When a cleaning robot drives onto its charger, two sprung contacts must meet two flat pads under it. Design one contact; the yearly need is 400,000.

Datum: the axis of a 2.4 mm locating peg in the charger's base, with height 0 at the seat round it. The base's cover clamps the part down from 3 to 7 mm on the robot's side of the peg. Beyond 8.5 mm there is an opening, 10.6 wide, that ends at 52 mm. The floor below is at -1.2.

The parked pad is 18 mm square and centred 43 mm from the peg, with its face at 5.3. That height may vary by 1 mm. The robot arrives from the far end of the opening and slides over the contact, several times a day for years.

It carries 1 A at 20 V. Give at least 1 N on the pad. A lead is soldered on near the peg.

A single leaf can be spring, conductor and contact in one. Phosphor bronze springs, conducts and solders, and strip 0.5 x 9 mm is stamped and bent in a progressive tool.

A 2.5 mm hole, 5 mm from the end, fits the peg. The leaf lies flat through the clamp, then climbs to a hump under the pad's centre. Past the hump it falls again, so the arriving robot rides up a slope and doesn't catch the tip.

From the clamp's edge to the hump is 36 mm. The stiffness is 3 x 115,000 x 0.094 / 36³ = 0.7 N/mm. Formed 4.5 degrees steeper than it sits, the hump stands 2.7 mm too high and presses with 1.9 N. With the pad 1 mm higher, 1.2 N remains.

Bending stress is 1.9 x 36 / 0.375 = 182 MPa, or about 250 with the pad 1 mm lower, still well below the yield of spring-temper bronze. The section of 4.5 mm² carries 1 A without noticeable heat.

The model, in FreeCAD:

```python
"""Dock contact, drawn pressed down as it sits under the pad, to within 0.2 mm. Form it 4.5 degrees steeper from the bend at x = 14.

x runs from the leaf's end toward the arriving robot, with the peg's axis at x = 5. z = 0 is the upper face of the clamped end, 0.5 above the seat.
"""

import FreeCAD as App
import Part
from FreeCAD import Vector
from math import atan2, cos, degrees, radians, sin, tan


def polar(r, angle, centre=(0, 0)):
    return (centre[0] + r * cos(radians(angle)), centre[1] + r * sin(radians(angle)))


def both(*points):
    """Each point on the right, and its twin on the left."""
    return [(side * x, y) for x, y in points for side in (1, -1)]


PADS = both((35, 133))
PAD_Z = (9.5, 17)
CONTACT_T, CONTACT_W, CONTACT_Z, CONTACT_PEG_Y = 0.5, 9, 4.2, 176


def poly(points):
    """A polygon in the XZ plane; a point's third number rounds that corner."""
    corners = [Vector(p[0], 0, p[1]) for p in points]
    spans = []
    for i, (point, corner) in enumerate(zip(points, corners)):
        if len(point) == 2:
            spans.append([corner])
            continue
        r = point[2]
        back = (corners[i - 1] - corner).normalize()
        ahead = (corners[(i + 1) % len(corners)] - corner).normalize()
        half = back.getAngle(ahead) / 2
        inward = (back + ahead).normalize()
        setback = r / tan(half)
        middle = corner + inward * (r / sin(half) - r)
        spans.append([corner + back * setback, middle, corner + ahead * setback])

    edges = []
    for span, following in zip(spans, spans[1:] + spans[:1]):
        if len(span) == 3:
            edges.append(Part.Arc(*span).toShape())
        edges.append(Part.LineSegment(span[-1], following[0]).toShape())
    return Part.Face(Part.Wire(edges))


def strip_section(path, thickness, radius):
    """The section of a bent strip, whose left side follows the path."""
    turns = [(atan2(c[1] - b[1], c[0] - b[0]) - atan2(b[1] - a[1], b[0] - a[0])) for a, b, c in zip(path, path[1:], path[2:])]
    heads = [atan2(b[1] - a[1], b[0] - a[0]) for a, b in zip(path, path[1:])]
    left, right = [path[0]], [polar(thickness, degrees(heads[0]) - 90, path[0])]
    for point, turn, head in zip(path[1:], turns, heads):
        left.append((*point, radius + thickness * (turn < 0)))
        right.append((*polar(thickness / cos(turn / 2), degrees(head + turn / 2) - 90, point), radius + thickness * (turn > 0)))
    return poly(left + [path[-1], polar(thickness, degrees(heads[-1]) - 90, path[-1])] + right[::-1])


HUMP_RISE, CONTACT_R = PAD_Z[0] - CONTACT_Z - CONTACT_T + 0.3, 2 * CONTACT_T
CONTACT_ROOT = 14
CONTACT_HOLE = (2.5, 5)  # diameter, and distance from the leaf's end
HUMP = CONTACT_PEG_Y + CONTACT_HOLE[1] - PADS[0][1]
CONTACT_PATH = [(0, 0), (CONTACT_ROOT, 0), (HUMP, HUMP_RISE), (HUMP + 6.5, HUMP_RISE - 4.6)]


def make_dock_contact():
    section = strip_section(CONTACT_PATH, CONTACT_T, CONTACT_R)
    section.translate(Vector(0, -CONTACT_W / 2, 0))
    contact = section.extrude(Vector(0, CONTACT_W, 0))
    hole = Part.makeCylinder(CONTACT_HOLE[0] / 2, 2, Vector(CONTACT_HOLE[1], 0, -1))
    return contact.cut(hole)


result = make_dock_contact()
Part.show(result)
```
